A thin output shaft in a small servo needs a lower bearing in an aluminium deck. Take the deck's top as zero, up positive.
- Deck: 3.0 mm hole, with a 4.0 mm seat sunk 0.5 mm at the top. The hole opens into a recess at -2.4 mm, which must stay free.
- Shaft: 1.485 mm, hardened. Its 2.2 mm collar stands on the bearing at +0.85 mm.
- Loads: 75 N sideways and 45 N down, while the shaft swings through half a turn at up to 150 rpm.
- A gear turns on a parallel axis 6.0 mm away, with a tip radius of 4.79 mm, between +0.2 and +1.0 mm.
- Greased, 0 to 60 °C. It must stay put without glue.
- 50,000 a year.

The neighbouring gear passes 1.21 mm from the shaft's axis. Above the deck the bush is therefore a neck of only 2.2 mm diameter, which clears the gear by 0.11 mm. The 3.8 mm flange that carries the thrust has to lie flush in its seat.

Phosphor bronze runs well on a hard shaft. The side load gives an average of 75 N / (1.5 x 3.05 mm) = 16 MPa in the bore, and the push gives 45 N / 1.53 mm² = 29 MPa on the neck's end.

The body is 3.04 mm across, a press fit in the 3.0 mm hole, with a 0.3 mm lead-in. It ends 0.1 mm short of the recess. Body, flange and bore are turned from bar in one chucking, so they run true to each other; the neck and its end face follow. The bore is reamed last, to 1.5 mm, and is sized again after pressing because the press closes it.

The model, in build123d:

```python
"""Bush. Its origin is the middle of its lower end, 2.3 mm below the deck's top, with Z up.

DECK_TOP, BUSH_TOP, BUSH_Z and the z in STAGES are heights above the servo's base.
"""

from collections import namedtuple
from build123d import *

Stage = namedtuple("Stage", "module pinion wheel z width backlash")
STAGES = {
    1: Stage(0.2, 9, 47, 18.1, 0.8, 0.05),
    2: Stage(0.2, 11, 49, 19.15, 0.8, 0.04),
    3: Stage(0.25, 11, 37, 20.25, 1.5, 0.02),
    4: Stage(0.3, 10, 30, 22.0, 2.5, 0.02),
}
BUSH_BORE = 1.5
SMALL_LEAD_IN, LEAD_IN = 0.1, 0.3
SHAFT_COLLAR = 0.4
BUSH_TOP = STAGES[2].z - SHAFT_COLLAR
BUSH_D, BUSH_GRIP, BUSH_NECK_D, BUSH_Z = 3.0, 0.04, 2.2, 15.6
BUSH_FLANGE_D = 3.8
BUSH_FLANGE = 0.5
DECK_TOP = 17.9
ON_BASE = (Align.CENTER, Align.CENTER, Align.MIN)
HANGING = (Align.CENTER, Align.CENTER, Align.MAX)

flange, length = DECK_TOP - BUSH_Z, BUSH_TOP - BUSH_Z
with BuildPart() as bush:
    Cylinder((BUSH_D + BUSH_GRIP) / 2, flange, align=ON_BASE)
    chamfer(bush.edges().group_by(Axis.Z)[0], LEAD_IN)
    with Locations((0, 0, flange)):
        Cylinder(BUSH_FLANGE_D / 2, BUSH_FLANGE, align=HANGING)
    Cylinder(BUSH_NECK_D / 2, length, align=ON_BASE)
    with Locations((0, 0, length)):
        CounterSinkHole(BUSH_BORE / 2, BUSH_BORE / 2 + SMALL_LEAD_IN, counter_sink_angle=90)

result = bush.part
```
